A robot's lower arm needs a hard stop at each of its two joints, for when it is driven past its range at setting-up speed. Please design one pin for both places, 400 a year.

The pins stand on machined faces of the aluminium arm, each at least 34 mm across, over bosses 31 mm thick. At the shoulder the pin sits 147 mm from the joint's axis and meets a polyurethane pad 26 mm across, whose middle is 19 mm off the face. At the elbow it sits 114 mm from the axis and meets a cast neck, which covers the space from 9 mm off the face outward.

The drives can push with 1,500 N·m at the shoulder and 612 N·m at the elbow. A pin must not work loose under repeated knocks, and must be replaceable with a spanner.

The shoulder is the worse place: 1,500/0.147 = 10.2 kN, 19 mm off the face. A head 28 mm across and 30 mm long reaches both contact zones and bends at only 90 MPa, so it is the stud that decides the steel.

An M16 stud holds it. For the shoulder of the head to stay shut on the aluminium, the preload must outweigh the bending all over the ring between 16 and 28 mm: 10.2 × 19 × 8 × 28/(28² + 16²) = 41.7 kN. That is 314 MPa in the stud's weakest section, the 13 mm relief under the head, and about 400 MPa with the twist of tightening. The relief also lets the head seat fully, with no thread run-out in the way. The stud is 26 mm long, inside the 31 mm boss.

Plain C45 bar can yield at little over 300 MPa, so the pin must be made of 42CrMo4, quenched and tempered, which yields above 650 MPa. It is tightened to 0.2 × 16 × 41.7 = 133 N·m. Friction under the head then holds only about 0.15 × 41.7 = 6.3 kN of the 10.2 kN sideways, so the thread also needs medium-strength thread locker, which fills its play and still lets a spanner undo it.

The pin is turned and threaded in one piece. Two flats, 24 mm apart at the tip, take the spanner.

The model, in CadQuery:

```python
"""Stop pin."""

import cadquery as cq

STOP_D = 28
STOP_LENGTH = 30
STOP_THREAD = 16
STOP_STUD = 26

STOP_RELIEF, STOP_FLATS, STOP_FLATS_H = (13, 4), 24, 7
STOP_TIP = [(STOP_THREAD / 2 - 1.4, -STOP_STUD), (STOP_THREAD / 2, 1.4 - STOP_STUD)]

r, neck, relief = STOP_D / 2, STOP_RELIEF[0] / 2, STOP_RELIEF[1]

pin = (
    cq.Workplane("XZ")
    .polyline([
        (0, -STOP_STUD),
        *STOP_TIP,
        (STOP_THREAD / 2, -relief),
        (neck, -relief),
        (neck, 0),
        (r, 0),
        (r, STOP_LENGTH - 1),
        (r - 1, STOP_LENGTH),
        (0, STOP_LENGTH),
    ])
    .close()
    .revolve(360, (0, 0), (0, 1))
)

flats = (
    cq.Workplane("XY")
    .workplane(offset=STOP_LENGTH - STOP_FLATS_H)
    .pushPoints([(0, -r), (0, r)])
    .rect(STOP_D, STOP_D - STOP_FLATS)
    .extrude(STOP_FLATS_H)
)

result = pin.cut(flats)
```
